The foot of a power pack's side wall gets scraped when the pack is set down among logs. It needs a rub strip that can be changed in the field.

Measure from the wall's upright centre line, seen from outside. The wall is flat 5 mm steel with M5 threads at 50, 220 and 375 mm to the right, all 36 mm above its lower edge. To the left another strip ends at 132 mm. To the right a drain notch in the wall begins at 402 mm and must stay open. A door's lower edge is 113 mm above the wall's foot and must stay free to swing. Screws can't reach far inside. Two strips per machine, 50 a year.

A rub strip should be cheap to replace, so this is a plain piece of 3 mm S235, laser-cut and painted. With 3 mm of strip and 5 mm of wall, an M5 × 8 button-head screw ends flush with the wall's inner face.

It runs from 128 mm left of the centre line to 400 mm right, 528 mm in all. That leaves 4 mm to the next strip, enough to get paint in and a lever behind it, and keeps 2 mm clear of the drain notch.

The width is 62 mm, centred on the screws. The strip then ends 5 mm above the wall's foot, so the pack does not stand on it, and well below the door. Three 5.5 mm holes give the screws 0.5 mm of play. The corners have a 4 mm radius, so they don't hook on bark or gloves.

The part in build123d (millimetres):

```python
"""Side strip."""

from build123d import *

CLEAR = {4: 4.5, 5: 5.5, 6: 6.6, 8: 9, 10: 11, 12: 13.5, 16: 17.5}  # clearance holes
DOOR_GAP = 2
STRIP = (800, 62, 3)
STRIP_SEAM = -130
STRIP_SCREWS = (-280, -155, 50, 220, 375)


def holes(d, *places):
    """Round holes in the open sketch."""
    with Locations(*places):
        Circle(d / 2, mode=Mode.SUBTRACT)


start = STRIP_SEAM + DOOR_GAP
end = STRIP[0] / 2

with BuildPart() as piece:
    with BuildSketch():
        with Locations(((start + end) / 2, 0)):
            RectangleRounded(end - start, STRIP[1], 4)
        holes(CLEAR[5], *[(x, 0) for x in STRIP_SCREWS if start < x < end])
    extrude(amount=STRIP[2])

result = piece.part
```
